The hand pulls a torque wrench by this body. Here x runs back from its front face, and z up from the axis.

- Core: a steel tube, 26 mm in diameter, ending at x = 248. A 33.6 mm end cap must always seat on the core.
- Pull: 720 N sideways at x = 187.5, to be passed to the core without play.
- The hand's area, x = 144 to 231, gets a soft layer, which must not peel at its edges.
- An upper shell fills the top from x = 18, z = 9.2 to x = 141, z = 5. A lower shell fills everything below z = 0 as far as x = 134. It is keyed to the core. Seams must not gape.
- Screw bosses up to 5 mm across stand at x = 110.5, 15.4 to either side.
- A collar's 29.9 mm spigot enters the front by 5 mm.
- Gloves, grease; 3,000 a year.

Polypropylene is tough, and a soft TPE layer can be moulded onto it. The body has a hollow 1.5 mm deep for that layer, ending in steps so that no thin edge can lift.

The outside is about 33 to 36 mm thick under the hand and swells to 40 mm in front. The bore is narrowest at x = 190, so two mould cores can draw out of its ends.

Eight straight ribs, 0.5 mm wide, run from x = 148 to 244 and pass the pull to the core. Their crests lie on 25.7 mm and crush by 0.3 mm on the diameter, as mouldings scatter by about ±0.2 mm there. With crests on 25.9 mm, the widest bodies would sit 0.1 mm loose on the core and miss the brief, since the lower shell's key doesn't take up play under the hand. On 25.7 mm even these bodies keep 0.1 mm of crush. The ribs are so narrow in order that the tightest, with 0.5 mm of crush, can still be pressed on. The rib in line with the pull and the two beside it, with crests 89 mm long, share the 720 N at about 8 MPa, which polypropylene bears.

A tongue 1.4 mm high laps into the upper shell, and a rebate along the lower seam takes the lower shell's edge. The body ends at x = 247.2, which leaves 0.8 mm to grow before it could hold the cap off the core.

The part in CadQuery (millimetres):

```python
"""Grip."""

import cadquery as cq
from math import radians, tan

CRUSH = 0.3  # on the diameter, more than the moulding's scatter of 0.2 either way
CORE_D = 26
HANDLE_L = 248
GRIP_L = HANDLE_L - 0.8  # room to grow, so that the cap always seats on the core
HANDLE_ROWS = [(-4, 16.7, 0), (9, 17.2, 0), (22, 17.7, 0), (35, 18.2, 0), (48, 18.6, 0), (76, 19.4, 0), (104, 20.1, 0), (120, 20.2, 0), (136, 19.2, 0.3), (153, 17.2, 0.6),
               (170, 17.3, 0.4), (188, 17.3, 0.3), (212, 16.6, 0.4), (230, 17.6, -1), (241, 17.2, -0.5), (252, 16.7, 0.1)]  # x, radius, centre height
PANEL_FRONT, PANEL_REAR, LOWER_END = (18, 9.2), (141, 5), 134
SOFT_FRONT, SOFT_REAR, SOFT_Y = 144, 231, 12.5
WALL = 2.2
SKIN = 1.5
DRAFT = 1
ROOM_X = 22
LAP, LAP_GAP, UPPER_LAP, LOWER_LAP = 1.4, 0.05, (28, 106), (25, 131)  # height, half play, start and end of the tongues in the seams
BORE_ROWS = [(0, 15.1), (ROOM_X, 14.8), (LOWER_END, 14.8), (146, 14.5), (160, 13.6), (190, 13.3), (GRIP_L, 13.85)]  # x, radius
RIBS, RIB_W, RIB_X, RIB_END = 8, 0.5, 148, 244  # narrow, so that the tightest grip can still be pressed on
REAR_SCREWS = [(110.5, 15.4), (110.5, -15.4)]
BOSS_D = 4.4


def turned(points):
    """A solid of revolution: (x, radius) about X."""
    return cq.Workplane("XZ").polyline(points).close().revolve(360, (0, 0, 0), (1, 0, 0))


def across(points):
    """A side view (x, z), drawn out to both sides."""
    return cq.Workplane("XZ", origin=(0, 50, 0)).polyline(points).close().extrude(100)


def posts(places, d, start, end, draft=DRAFT / 2):
    """Upright bosses or holes, d across at the height start, that widen toward end."""
    wide = d / 2 + abs(end - start) * tan(radians(draft))
    post = (
        cq.Workplane("XZ")
        .polyline([(0, start), (d / 2, start), (wide, end), (0, end)])
        .close()
        .revolve(360, (0, 0, 0), (0, 1, 0))
        .val()
    )
    return cq.Workplane("XY").pushPoints(places).eachpoint(lambda place: post.moved(place))


def handle(inset=0):
    sections = [
        cq.Workplane(cq.Plane((x, 0, z), (0, 0, -1), (1, 0, 0))).circle(r - inset).val()
        for x, r, z in HANDLE_ROWS
    ]
    return cq.Workplane(obj=cq.Solid.makeLoft(sections))


def upper_zone():
    (front, high), (rear, low) = PANEL_FRONT, PANEL_REAR
    return (
        across([(front - 1, 40), (front, high), (rear, low), (rear + 3, 40)])
        .edges(cq.selectors.NearestToPointSelector((front, 0, high)))
        .fillet(8)
        .edges(cq.selectors.NearestToPointSelector((rear, 0, low)))
        .fillet(13)
    )


def lower_zone(front=-10):
    return across([(front, 0), (LOWER_END, 0), (LOWER_END + 2, -40), (front - 0.7, -40)])


def tongue(span, edge, gap):
    """What lies inside the middle of the wall, up to LAP above a seam: with gap the rebate, with -gap its tongue. edge: the seam's height at the span's two ends."""
    (start, end), (first, last) = span, edge
    return handle(WALL / 2 - gap).intersect(
        across([(start - 2 * gap - 0.2, first - 2), (end + 2 * gap + 0.2, last - 2), (end + 2 * gap, last + LAP + gap), (start - 2 * gap, first + LAP + gap)])
    )


def upper_tongue(gap):
    (front, high), (rear, low) = PANEL_FRONT, PANEL_REAR
    return tongue(UPPER_LAP, tuple(high + (low - high) * (x - front) / (rear - front) for x in UPPER_LAP), gap)


def lower_tongue(gap):
    return tongue(LOWER_LAP, (0, 0), gap)


def soft_zone():
    """The hollow in the grip that the second shot fills."""
    zone = across([(SOFT_FRONT, 0), (SOFT_FRONT - 6, -22), (SOFT_REAR + 11, -22), (SOFT_REAR, 0)])
    length, draft = (SOFT_REAR - SOFT_FRONT) / 2, 0.6
    for side in (1, -1):
        zone = zone.union(
            cq.Workplane("XY", origin=((SOFT_FRONT + SOFT_REAR) / 2, side * (SOFT_Y + 5.2), 0))
            .ellipse(length, 5.2)
            .workplane(offset=18)
            .ellipse(length + draft, 5.2 + draft)
            .loft(ruled=True)
        )
    return zone.cut(handle(SKIN))


def grip_ribs():
    """Straight ribs in the bore crush on the core, hold the handle fast on it, and pass it the hand's force."""
    crest, root = (CORE_D - CRUSH) / 2, BORE_ROWS[2][1]
    rib = turned([(RIB_X, root), (RIB_X + 5, crest), (RIB_END - 2, crest), (RIB_END, root - 0.5), (RIB_END, root)]).intersect(
        cq.Workplane("XY").box(2 * HANDLE_L, RIB_W, CORE_D, centered=(True, True, False))
    )
    return [rib.rotate((0, 0, 0), (1, 0, 0), 360 * k / RIBS) for k in range(RIBS)]


grip = handle().intersect(turned([*BORE_ROWS, (GRIP_L, 30), (0, 30)]))
for rib in grip_ribs():
    grip = grip.union(rib)

result = (
    grip.cut(upper_zone().cut(upper_tongue(-LAP_GAP)))
    .cut(lower_zone())
    .cut(soft_zone())
    .cut(lower_tongue(LAP_GAP))
    .cut(handle(WALL).intersect(across([(ROOM_X, -5), (LOWER_END + 0.25, -5), (LOWER_END - 1, 20), (ROOM_X + 1, 20)])))
    .cut(posts(REAR_SCREWS, BOSS_D + 0.9, 8, -1))
)
```
